Needed 500 times a year, this is the rear floor in the body of a racing quadcopter, and it carries either a 36 mm speed controller or a small video transmitter, 13 mm below the roof. With the frame's centre as datum (y to the rear), it lies on the bottom plate, which is over 40 mm wide as far back as y 36 and runs on as a 10 mm wide spine to y 65.5, is screwed to it from below with M3 at (0, 9) and (0, 61), and holds two upright M3 standoffs at (±13, 71.5), each in a printed post 8 mm across whose narrow end runs back to y 81.8. The board patterns are 30.5 mm square, M3, centred at y 46.5, whose front pair of screws also passes through holes in the bottom plate, and 20 mm square, M2, centred at y 52; on its own level it must clear two 9 mm wide bars that run from (±30.4, 28.8) to (±21.3, 22.6), with 10 mm round heads centred on the outer points and rounded ends that reach 4.5 mm beyond the inner ones.

A small board is a light load, so 2 mm phenolic is enough, routed to an outline that widens only where the board and the standoffs need it. Toward the front it narrows to a 10 mm strip along the middle of the bottom plate and reaches y 4.5, to take the forward screw. Its shoulders slope to pass the two bars by more than 1 mm.

The spine screws come from below, so their holes are 4.25 mm for knurled press nuts, pushed in from above. The standoffs' holes are a plain 3.2 mm. Two prongs run back to y 82 beyond the standoffs, under the narrow ends of the posts.

Both board patterns share the floor, so it takes one or the other, not both side by side. A window in the middle saves weight, and two slots of 16 x 2.5 mm take cable ties.

The model, in OpenSCAD:

```openscad
// Tail plate. The rear bay's thin floor, a step above the bottom plate, to whose spine it is screwed.

$fn = 96;

TOP_T = 2;
TAIL_T = TOP_T;
M3_HOLE = 3.2;
M2_HOLE = 2.2;
PRESS_NUT_HOLE = 4.25;
TAIL_X = 13;
TAIL_Y = 71.5;
// the bottom plate runs on under the tail plate as a spine
SPINE_X = 5;
SPINE_END = 65.5;
SPINE_SCREWS_Y = [9, 61];
STACK_PATTERN = 30.5;
REAR_STACK_Y = 46.5;
VTX_PATTERN = 20;  // 20 mm video transmitter pattern, M2
VTX_Y = 52;
REAR_TIE_HOLE = [15, 57];
TIE_HOLE_D = 2.5;
// corners are [x, y, radius]
TAIL_PLATE = [
    [SPINE_X, SPINE_END, 3], [9, 70, 6], [9.3, 82, 2], [14, 82, 2],
    [17.1, 71.3, 10], [22.4, 55.3, 8], [24.2, 33, 2], [18, 27.5, 3],
    [8, 27.5, 2], [SPINE_X, 22, 6], [SPINE_X, 4.5, 4]
];
TAIL_WINDOW = [[4, 30.5, 2], [8.5, 35, 3], [6, 47.5, 2]];
TIE_SLOT_X = 16.3;
TIE_SLOT_Y = 44.5;
TIE_SLOT_L = 16;  // as wide as the tie holes

// The other half of an outline, running back.
function mirrored(corners) =
    [for (i = [len(corners) - 1 : -1 : 0]) [-corners[i].x, corners[i].y, corners[i].z]];

function xy(c) = [c.x, c.y];
function unit(v) = v / norm(v);

// The arc of radius r that rounds corner p between its neighbours a and b.
function corner_arc(a, p, b, r) =
    let (
        u = unit(a - p),
        v = unit(b - p),
        half = acos(u * v) / 2,
        centre = p + unit(u + v) * r / sin(half),
        start = p + u * r / tan(half) - centre,
        from = atan2(start.y, start.x),
        sweep = (cross(u, v) < 0 ? 1 : -1) * (180 - 2 * half),
        steps = max(2, ceil($fn * abs(sweep) / 360))
    )
    [for (i = [0 : steps]) centre + r * [cos(from + sweep * i / steps), sin(from + sweep * i / steps)]];

// A face through corners [x, y, radius].
module outline(corners) {
    n = len(corners);
    polygon([
        for (i = [0 : n - 1])
            each corner_arc(xy(corners[(i + n - 1) % n]), xy(corners[i]),
                            xy(corners[(i + 1) % n]), corners[i].z)
    ]);
}

module tie_slot() {
    hull()
        for (side = [1, -1])
            translate([0, side * (TIE_SLOT_L - TIE_HOLE_D) / 2])
                circle(d = TIE_HOLE_D);
}

// Four holes on a square pattern.
module hole_pattern(pattern, d) {
    for (x = [-1, 1], y = [-1, 1])
        translate([x * pattern / 2, y * pattern / 2])
            circle(d = d);
}

linear_extrude(TAIL_T)
    difference() {
        outline(concat(TAIL_PLATE, mirrored(TAIL_PLATE)));
        outline(concat(TAIL_WINDOW, mirrored(TAIL_WINDOW)));

        for (side = [1, -1])
            translate([side * TIE_SLOT_X, TIE_SLOT_Y])
                tie_slot();

        for (y = SPINE_SCREWS_Y)
            translate([0, y])
                circle(d = PRESS_NUT_HOLE);

        for (side = [1, -1])
            translate([side * TAIL_X, TAIL_Y])
                circle(d = M3_HOLE);

        translate([0, REAR_STACK_Y])
            hole_pattern(STACK_PATTERN, M3_HOLE);

        translate([0, VTX_Y])
            hole_pattern(VTX_PATTERN, M2_HOLE);

        for (side = [1, -1])
            translate([side * REAR_TIE_HOLE.x, REAR_TIE_HOLE.y])
                circle(d = TIE_HOLE_D);
    }
```
